- Hollow shaft of a robot's wrist motor: 3,030 rpm, 0.44 N m peak, 40 N thrust.
- Heights from the front end:
  - wave generator: Ø19.5 bore at 0 to 2, four M2 screws on Ø15.6
  - oil seal 20 × 28 at 10.1 to 14.1
  - ball bearings 20 × 27 × 4 at 16.5 and 38.5; the rear one takes the thrust, toward the rear
  - bonded rotor, bore 26, at 23.5 to 35.5
  - brake disc at 48 to 51, bore 19.5 with flats 17.5 apart; it slides
  - encoder ring, bore 18, at 58 to 61.7, held by set screws
- Through the middle turns a slower Ø11 cable tube. Its bearing (15 outside, 4 wide) ends flush with the rear, and its seal (14 outside, 3 wide) lies 0.5 mm further in.
- Greased in front, dry behind. 1,800 a year.

One shaft aligns gear, motor, brake and encoder, so all seats are turned about one axis. 42CrMo4 can be induction hardened where the oil seal runs, and that track is then ground. A soft shaft would wear a groove there. The track is ground to Ø19.98, from the cone to 16 mm from the front end, before the bearing goes on. At Ø20.01, like the bearing seat behind it, the front bearing would be pressed across it and could score it lengthways, which lets grease past the lip. Now the bearing's 20 mm bore slides over the track with 0.02 mm to spare, and a taper 0.5 mm long leads it onto its seat.

The bearing seats are Ø20.01 for a light press. A short cone behind the nose spreads the seal's lip as it slides on. A collar stops the rotor, and a Ø22 shoulder hands the thrust to the rear bearing.

The bore is 11.6 mm and clears the cable tube by 0.3 mm all round. At the tail it opens to Ø14 and Ø15.02 for the tube's seal and bearing.

Two milled flats, 17.45 mm apart, run from behind the rear bearing to the tail. They drive the brake disc and take the ring's set screws, so no key or spline is needed. Beside the tube's bearing they leave 1.2 mm of wall, where only the light encoder ring is carried.

The part in CadQuery (millimetres):

```python
"""Small motor shaft. Its front end lies at z = -40.5, and z runs toward the rear."""

import math
import cadquery as cq

PILOT_PLAY = 0.03
BOND_GAP = 0.05
K5 = 0.01
LEAD_IN = 0.5
CENTRE_PLAY = 0.01
TRACK_PLAY = 0.02  # the front bearing slides over the seal's ground track
RETAINER_GAP = 0.02  # seats that centre and are held by retaining compound
PITCH = {2: 0.4}
RING_HUB = 3.7

cap, seam, floor_z = 48, 54, 6
flange_t, gear_l = 6, 23.5
cam_l, cam_pilot, cam_pcd, cam_m, cam_screw_l, cam_grip, nose_d = 8, 2, 15.6, 2, 8, 3.8, 19.5
plate_t, front, rear = 2.5, (20, 27, 4), (20, 27, 4)
stack, stack_z, winding, winding_gap, rotor_bore = 8, -15, 4, 1, 26
brake_l, brake_hub, tail_d = 11, (19.5, 17.5), 18
shaft_bore, guide, tube_seal = 11.6, (10, 15, 4), (10, 14, 3)

# the heights that follow from the sizes
spline_z = flange_t - seam
hat_z = spline_z + gear_l
seat_z = hat_z + plate_t
plate_z = seat_z + 2
front_z = plate_z - front[2]
stack_top = stack_z + stack
wall_z = stack_top + winding + winding_gap
rear_top = wall_z + rear[2]
cam_z = spline_z + 1.5
nose_z = cam_z + cam_l - cam_pilot
brake_top = floor_z + brake_l
hub_z = brake_top + 0.5
tail_z = hub_z + RING_HUB
guide_z = tail_z - guide[2]
tube_seal_z = guide_z - 0.5 - tube_seal[2]


def chamfered(corners):
    """The points of a closed outline; a third number at a corner is its chamfer."""
    points = []
    for k, corner in enumerate(corners):
        if len(corner) == 2:
            points.append(tuple(corner))
            continue
        for other in (corners[k - 1], corners[(k + 1) % len(corners)]):
            share = corner[2] / math.dist(corner[:2], other[:2])
            points.append(tuple(a + (b - a) * share for a, b in zip(corner[:2], other[:2])))
    return points


def shaft_outline():
    """From the nose to the tail: cam pilot, the seal's track, front bearing, rotor, rear bearing, brake hub, encoder ring."""
    nose_r, front_r, rear_r = (nose_d - CENTRE_PLAY) / 2, (front[0] + K5) / 2, (rear[0] + K5) / 2
    rotor_r, hub_r, tail_r = (rotor_bore - BOND_GAP) / 2, (brake_hub[0] - BOND_GAP) / 2, (tail_d - PILOT_PLAY) / 2
    step, collar = nose_z + cam_pilot + 0.5, stack_z - 2
    track_r = (front[0] - TRACK_PLAY) / 2
    return [
        (nose_r, nose_z, 0.3), (nose_r, step),
        (track_r, step + 1.5), (track_r, front_z - LEAD_IN),
        (front_r, front_z), (front_r, plate_z),
        (front_r + 1, plate_z), (front_r + 1, collar - 1.5),
        (rotor_r + 1.5, collar - 1.5), (rotor_r + 1.5, collar),
        (rotor_r, collar), (rotor_r, stack_top + 2, LEAD_IN),
        (rear_r + 1, stack_top + 2), (rear_r + 1, wall_z),
        (rear_r, wall_z), (rear_r, rear_top),
        (hub_r, rear_top + 1), (hub_r, hub_z, 0.2),
        (tail_r, hub_z), (tail_r, tail_z, 0.3),
    ]


def shaft_inside():
    """From the tail inward: the seats of the cable tube's bearing and of its seal."""
    guide_r, seal_r = (guide[1] + RETAINER_GAP) / 2, tube_seal[1] / 2
    return [
        (guide_r, tail_z, 0.3), (guide_r, guide_z),
        (seal_r, guide_z, 0.15), (seal_r, tube_seal_z),
        (shaft_bore / 2, tube_seal_z),
    ]


def cam_holes(d, depth):
    """Four holes that start from the nose."""
    return (
        cq.Workplane("XY", origin=(0, 0, nose_z))
        .polarArray(cam_pcd / 2, 45, 360, 4)
        .circle(d / 2)
        .extrude(depth)
    )


part = (
    cq.Workplane("XZ")
    .polyline(chamfered([(shaft_bore / 2, nose_z), *shaft_outline(), *shaft_inside()]))
    .close()
    .revolve(360, (0, 0), (0, 1))
)

# two flats drive the brake disc and take the encoder ring's set screws
flats = (
    cq.Workplane("XY", origin=(0, 0, floor_z))
    .rarray(brake_hub[1] - BOND_GAP + 10, 1, 2, 1)
    .rect(10, rear[0])
    .extrude(cap)
)

# cam screws: the core hole runs two pitches past the thread
thread_l = cam_screw_l - cam_grip + 1
threads = cam_holes(cam_m, thread_l)
cores = cam_holes(cam_m - PITCH[cam_m], thread_l + 2 * PITCH[cam_m])

result = part.cut(flats).cut(threads).cut(cores)
```
